Through a window of 424 × 160 mm in the steel front of an outdoor switchgear house, an operator looks up at the switch's contacts, at up to about 25°. Behind the front sheet something must hold the pane, which is 460 × 196 × 4.76 mm, centred on the window, and stands off the sheet by a sponge gasket squeezed to 6.7 mm; the pane is slid in from above, needs 2 mm at each edge to grow, and is pressed inward by the gasket and by a 15 m/s wind with 12 N. No hole may be made in the front sheet for it, since rain runs down there, and we need 40 a year.

With no holes allowed in the front, the holder is a frame that is welded on from behind. It is laser cut from 1.9 mm S235, bent, and painted with the house.

Three edges are bent toward the sheet: both sides and the bottom. They form a pocket 464 mm wide and 11.46 mm deep, which is the pane's 4.76 mm plus the gasket's 6.7 mm. The fourth side stays open at the top, so the pane drops in and its own weight keeps it there.

That open side has no leg to the sheet, and would be a loose strip 460 mm long. A lip 20 mm high, bent the other way, stiffens it, and also leads the pane in. The lip stands 34 mm above the window's edge, out of the operator's line of sight.

The frame's own opening is 424 × 160 mm, the same as the window. At the lower corners the bent legs stop short of each other, so each can be folded freely.

The part in build123d (millimetres):

```python
"""Switch window retainer, about the window's middle: z = 0 is the back of the front sheet, z points into the house and y points up."""

import math
from build123d import *

T = 3.04  # 11 gauge sheet, only the default of fold; this frame is bent from THIN
THIN = 1.9
STRIP = 4.76
SIGHT = (424, 160)
PANE_LAP = 18
PANE_PLAY = 2
PANE_SEAT = 6.7
RETAINER_LIP = 20
X, Y, Z = Vector(1, 0, 0), Vector(0, 1, 0), Vector(0, 0, 1)
UP = (Align.CENTER, Align.CENTER, Align.MIN)


def plan(z=0):
    """Sketch plane in x and y."""
    return Plane.XY.offset(z)


def side(x=0):
    """Sketch plane in y and z."""
    return Plane.YZ.offset(x)


def front(y=0):
    """Sketch plane in x and z; it extrudes toward -y."""
    return Plane.XZ.offset(-y)


def at(point, axis=Z, x_dir=None):
    """A place whose z points along axis."""
    return Location(Plane(point, x_dir or (Y if abs(axis.X) > 0.5 else X), axis))


def corners(size, centre=(0, 0)):
    return [(centre[0] + i * size[0] / 2, centre[1] + j * size[1] / 2) for i in (-1, 1) for j in (-1, 1)]


def boss(d, points, way, length, mode=Mode.ADD):
    with Locations(*(at(p, way) for p in points)):
        Cylinder(d / 2, length, align=UP, mode=mode)


def holes(d, points, way, depth):
    boss(d, points, way, depth, Mode.SUBTRACT)


def rounded_edges(points):
    """Lines and arcs round a closed outline of (u, v) or (u, v, radius)."""
    turns = []
    for before, here, after in zip(points[-1:] + points[:-1], points, points[1:] + points[:1]):
        p = Vector(*here[:2])
        if len(here) < 3:
            turns.append((p, None, p))
            continue
        a, b = ((Vector(*q[:2]) - p).normalized() for q in (before, after))
        half = math.acos(a.dot(b)) / 2
        leg = here[2] / math.tan(half)
        turns.append((p + a * leg, p + (a + b).normalized() * (here[2] / math.sin(half) - here[2]), p + b * leg))
    for (start, middle, end), following in zip(turns, turns[1:] + turns[:1]):
        if middle is not None:
            yield Edge.make_three_point_arc(start, middle, end)
        if (following[0] - end).length > 1e-6:
            yield Edge.make_line(end, following[0])


def prism(plane, points, length, mode=Mode.ADD):
    """Extrudes an outline with rounded corners."""
    extrude(plane * Face(Wire(list(rounded_edges(points)))), length, dir=plane.z_dir, mode=mode)


def slab(plane, size, thick, centre=(0, 0), radius=3, mode=Mode.ADD):
    """Extrudes a rectangle with rounded corners."""
    a, b, c, d = corners(size, centre)
    prism(plane, [(*p, radius) for p in (a, c, d, b)], thick, mode)


def fold(plane, points, length, t=T):
    """Bent sheet: the points run along one skin with the metal on their left; a third number is an inside radius other than t."""
    spots = [Vector(*p[:2]) for p in points]
    ways = [(b - a).normalized() for a, b in zip(spots, spots[1:])]
    near, far = [], []
    for given, p, a, b in zip(points, spots, ways[:1] + ways, ways + ways[-1:]):
        q = p + Z.cross(a + b) * (t / (1 + a.dot(b)))
        r, turn = given[2] if len(given) > 2 else t, a.cross(b).Z
        near.append((p.X, p.Y, r + t * (turn > 0)) if abs(turn) > 1e-9 else (p.X, p.Y))
        far.append((q.X, q.Y, r + t * (turn < 0)) if abs(turn) > 1e-9 else (q.X, q.Y))
    prism(plane, near + far[::-1], length)


def pane_edges(window):
    """Half the width and height of a pane's pocket."""
    return [v / 2 + PANE_LAP + PANE_PLAY for v in window]


window = SIGHT
t = THIN
screws = ()

(u, v), back = pane_edges(window), PANE_SEAT + STRIP + t
lip = v + RETAINER_LIP / 2 + 2 * t
with BuildPart() as frame:
    fold(front(v), [(u + t, 0), (u + t, back), (-u - t, back), (-u - t, 0)], 2 * v - t, t)
    fold(side(t - u), [(lip, back + RETAINER_LIP), (lip, back), (-v - t, back), (-v - t, 0)], 2 * (u - t), t)
    slab(plan(), window, back, radius=2, mode=Mode.SUBTRACT)
    if screws:
        holes(5, screws, -Z, t)

result = frame.part
```
